This part is the stationary cylinder of a rotary table's hydraulic clamp, 50 a year: oil at 34.5 bar drives a ring piston, 240 mm outside and 200 inside, forward onto a disc pack. Distances run from the housing's inner wall. The part enters a 288 mm bore that ends at 35 mm, and pinches the fixed discs' rims at 5.4 mm by eighteen M8 screws on a 266 mm circle, nine a side at 15° steps, none near top or bottom; those rims pass on 2,042 Nm (2,450 × 5/6) by friction. The piston rests at 21 mm, and oil arrives by a recess round the bore at 21.5 mm, whose bleed lies 20° from the top, to the right seen from the rear. A ring that backs the piston's springs fastens at 10 mm by six M4 screws on a 184 mm circle, inside 223 mm diameter. A 150 × 170 × 12 seal on a 150 mm shaft keeps in the oil that the discs run in, and coolant out, and the whole clamp must draw out rearward for service.

The oil pushes back with 3.45 × π/4 × (240² − 200²) = 47.7 kN, and the same screws must pinch the disc rims. With wet friction of 0.08 the rims need 2,042 / 0.133 / 0.08 = 192 kN, so each of the 18 screws carries about 13.3 kN.

I turn the casing in one piece from C45, so that cylinder, seal seat and outside are concentric. The floor behind the piston is 13.5 mm thick, with a 1 mm groove that spreads the oil behind the resting piston.

Outside, 287.94 mm slides into the bore. Two O-rings lie 6.5 mm either side of the oil recess and seal it both ways. The 3 mm feed is drilled 20° from the top, in line with the bleed, because it is also the air's only way out. Two M8 threads in the rear face, at top and bottom where no screws stand, draw the clamp out against its O-rings.

CAD program (FreeCAD, mm):

```python
"""Clamp casing. Z runs rearward and Y up; the housing's inner wall is at z = 90 (CLAMP_WALL)."""

import FreeCAD as App
import Part
from FreeCAD import Vector
from math import cos, radians, sin, tan

PZ = Vector(0, 0, 1)
NZ = Vector(0, 0, -1)


def circle_of(count, diameter, z, start=0.0):
    """Evenly spaced places on a bolt circle about Z."""
    angles = [radians(start + 360 * k / count) for k in range(count)]
    return [Vector(diameter / 2 * cos(a), diameter / 2 * sin(a), z) for a in angles]


G18, G14, G38, G34 = 9.73, 13.16, 16.66, 26.44  # ISO 228 pipe threads
PITCH = {3: 0.5, 4: 0.7, 5: 0.8, 6: 1, 8: 1.25, 10: 1.5, 12: 1.75, 16: 2, 25: 1.5,
         G18: 0.907, G14: 1.337, G38: 1.337, G34: 1.814}
TAP_DRILL = {3: 2.5, 4: 3.3, 5: 4.2, 6: 5, 8: 6.8, 10: 8.5, 12: 10.2, 16: 14, 25: 23.5, G18: 8.8, G14: 11.8, G38: 15.25, G34: 24.5}
CLEARANCE = {3: 3.4, 4: 4.5, 5: 5.5, 6: 6.6, 8: 9, 10: 11, 12: 13.5, 16: 17.5}
COUNTERBORE = {4: 8, 5: 10, 6: 11, 8: 14, 10: 17.5, 12: 20, 16: 26}
HEAD_SINK = {d: d + 1 for d in COUNTERBORE}  # a cap screw's head lies 1 under the face
CASING_PLAY = 0.06
GLAND_DEPTH = 0.8
GLAND_WIDTH = 4 / 3
TWIST_POINT = 118
SPINDLE_D = 150
CLAMP_WALL = 90
DISC_PAIRS = 3
DISC_T = 0.8
DISC_GAP = 0.1
SPACER_T = DISC_T + 2 * DISC_GAP
DISC_PITCH = DISC_T + SPACER_T
CASING_D, CASING_FRONT, CASING_BACK = 288, CLAMP_WALL + DISC_PAIRS * DISC_PITCH, 124.5
PISTON_BORE = 200
PISTON_D = 240
PISTON_BACK = 111
CASING_ORINGS_AT = (105, 118)
SPRING_SEAT = 100
RETAINING_RING_T = 4
REAR_SEAL = (SPINDLE_D, 170, 12)
CASING_PCD = 266  # the casing's screws pinch the fixed discs' rims, which carry the clamp's torque by friction
CASING_SCREWS = [p for k, p in enumerate(circle_of(24, CASING_PCD, CASING_BACK)) if k % 12 not in (5, 6, 7)]  # none near top or bottom
CASING_PULLERS = circle_of(2, CASING_PCD, CASING_BACK, 90)  # M8, to draw the clamp out against its O-rings
RETAINING_RING_SCREWS = circle_of(6, 184, SPRING_SEAT - RETAINING_RING_T)
FEED_X, FEED_ANGLE = PISTON_BACK + 0.5, 20  # the casing's oil feed, from upright
FEED_WAY = Vector(sin(radians(FEED_ANGLE)), cos(radians(FEED_ANGLE)), 0)
FEED_AT = FEED_WAY * (CASING_D / 2) + Vector(0, 0, FEED_X)
CLAMP_OIL_GROOVE = (PISTON_BORE + 12, PISTON_D - 12, PISTON_BACK, PISTON_BACK + 1)  # spreads the oil behind the piston


def on_level(places, z):
    return [Vector(p.x, p.y, z) for p in places]


def half_section(*corners):
    """Half the section of a turned piece, from corners (diameter, z) or (diameter, z, chamfer)."""
    ends = [Vector(c[0] / 2, 0, c[1]) for c in corners]
    points = []
    for i, c in enumerate(corners):
        if len(c) == 3:
            for neighbour in (ends[i - 1], ends[(i + 1) % len(ends)]):
                points.append(ends[i] + (neighbour - ends[i]).normalize() * c[2])
        else:
            points.append(ends[i])
    return Part.Face(Part.makePolygon(points + [points[0]]))


def turned(*corners):
    return half_section(*corners).revolve(Vector(0, 0, 0), PZ, 360)


def holes(shape, places, way, *steps):
    """Holes from places along way; each step is (diameter, depth)."""
    for d, depth in steps:
        shape = shape.cut([Part.makeCylinder(d / 2, depth, p, way) for p in places])
    return shape


def drilling(shape, places, way, d, depth, angle=TWIST_POINT):
    """An oil or air passage that ends in the drill's point."""
    shape = holes(shape, places, way, (d, depth))
    point = d / 2 / tan(radians(angle / 2))
    return shape.cut([Part.makeCone(d / 2, 0, point, p + way * depth, way) for p in places])


def tapped(shape, places, way, d, depth):
    """Blind threads, drilled three pitches deeper."""
    return holes(shape, places, way, (d, depth), (TAP_DRILL[d], depth + round(3 * PITCH[d])))


def counterbored(shape, places, way, d, through):
    return holes(shape, places, way, (CLEARANCE[d], through), (COUNTERBORE[d], HEAD_SINK[d]))


def groove(shape, d0, d1, start, end):
    return shape.cut(turned((d0, start), (d1, start), (d1, end), (d0, end)))


def outer_gland(shape, bore, z, cord, depth=GLAND_DEPTH):
    """The groove of an O-ring that seals in a bore."""
    return groove(shape, bore - 2 * depth * cord, bore + 1, z - GLAND_WIDTH * cord / 2, z + GLAND_WIDTH * cord / 2)


outside, bore, seal_floor = CASING_D - CASING_PLAY, SPINDLE_D + 3, CASING_BACK - REAR_SEAL[2]
casing = turned((bore, SPRING_SEAT), (PISTON_BORE, SPRING_SEAT, 1), (PISTON_BORE, PISTON_BACK), (PISTON_D, PISTON_BACK),
                (PISTON_D, CASING_FRONT, 1.5), (outside, CASING_FRONT, 1), (outside, CASING_BACK, 0.5),
                (REAR_SEAL[1], CASING_BACK, 0.5), (REAR_SEAL[1], seal_floor), (bore, seal_floor))
casing = groove(casing, *CLAMP_OIL_GROOVE)
for z in CASING_ORINGS_AT:
    casing = outer_gland(casing, CASING_D, z, 3)
casing = drilling(casing, [FEED_AT], FEED_WAY * -1, 3, 32)
casing = counterbored(casing, CASING_SCREWS, NZ, 8, CASING_BACK - CASING_FRONT)
casing = tapped(casing, CASING_PULLERS, NZ, 8, 14)
casing = tapped(casing, on_level(RETAINING_RING_SCREWS, SPRING_SEAT), PZ, 4, 10)

result = casing
Part.show(result)
```
